- Job: the pivot of hand-squeezed nail nippers, joining two levers for good.
- Datum: the pivot axis at mid depth, z up; mm.
- Upper cheek: z 2.2 to 4.5, bored 5.0, with a 90° countersink 6.0 across at its outer face.
- Tongue of the other lever: 4.38 thick, centred on z 0, bored 5.0. It swings 17° on the pin at every cut and must stay free.
- Lower cheek: a plate from z −4.5 to −2.2, welded to the upper cheek's lever. Its hole will be bored to suit the pin.
- Both outer faces are ground flat after fitting, so nothing may stand out.
- Load: 1,630 N across the axis, half to each cheek.
- Environment: detergent, steam at 134 °C, a drop of oil.
- Quantity: 10,000 a year.

The pin has to be fixed for good without pinching the tongue. A plain rivet would swell in its bore and draw the cheeks together as it was peened. So I step it: a 4.97 mm journal runs down to z −2.2, where its shoulder stands on the lower plate, and a 3.5 mm tail goes on through. The shoulder takes the blows, and only the tail spreads, into a 90 degree countersink 4.5 mm across.

The material is 420 stainless, cold headed. The journal alone is induction hardened and ground, for wear; the tail stays soft so that it can be peened. Play in the 5.0 mm bores is 0.03 mm.

Strength isn't critical. The tail is the weakest section, at 815 N over 9.6 mm², or 85 MPa. The 6 mm head fills the upper countersink, and the set pin is 9 mm long, flush with both faces. The program draws it in that state. The blank has a plain 3.5 mm tail, to pass through the plate, and is 9.5 mm long: filling the lower countersink takes 1.5 mm³, or 0.16 mm of tail, and the rest is ground off.

CAD program (FreeCAD, mm):

```python
"""Pivot pin as set, with its tail peened and ground flush. The blank's tail is plain and longer."""

import FreeCAD as App
import Part
from FreeCAD import Vector

thickness = 9
slot = 4.4
pivot_d, pivot_play, pivot_head, tail_d, tail_head = 5, 0.03, 6, 3.5, 4.5
top = thickness / 2

journal_d = pivot_d - pivot_play
pivot_head_h = (pivot_head - journal_d) / 2
tail_head_h = (tail_head - tail_d) / 2

# The hard journal stands on the plate, so that peening the soft tail neither swells it nor draws the cheeks together
tail = Part.makeCylinder(tail_d / 2, top - tail_head_h - slot / 2, Vector(0, 0, -top + tail_head_h))
journal = Part.makeCylinder(journal_d / 2, slot / 2 + top - pivot_head_h, Vector(0, 0, -slot / 2))

# Each end has a 90 degree countersunk head
tail_cone = Part.makeCone(tail_head / 2, tail_d / 2, tail_head_h, Vector(0, 0, -top))
pivot_cone = Part.makeCone(journal_d / 2, pivot_head / 2, pivot_head_h, Vector(0, 0, top - pivot_head_h))

result = tail_cone.fuse(tail).fuse(journal).fuse(pivot_cone)
Part.show(result)
```
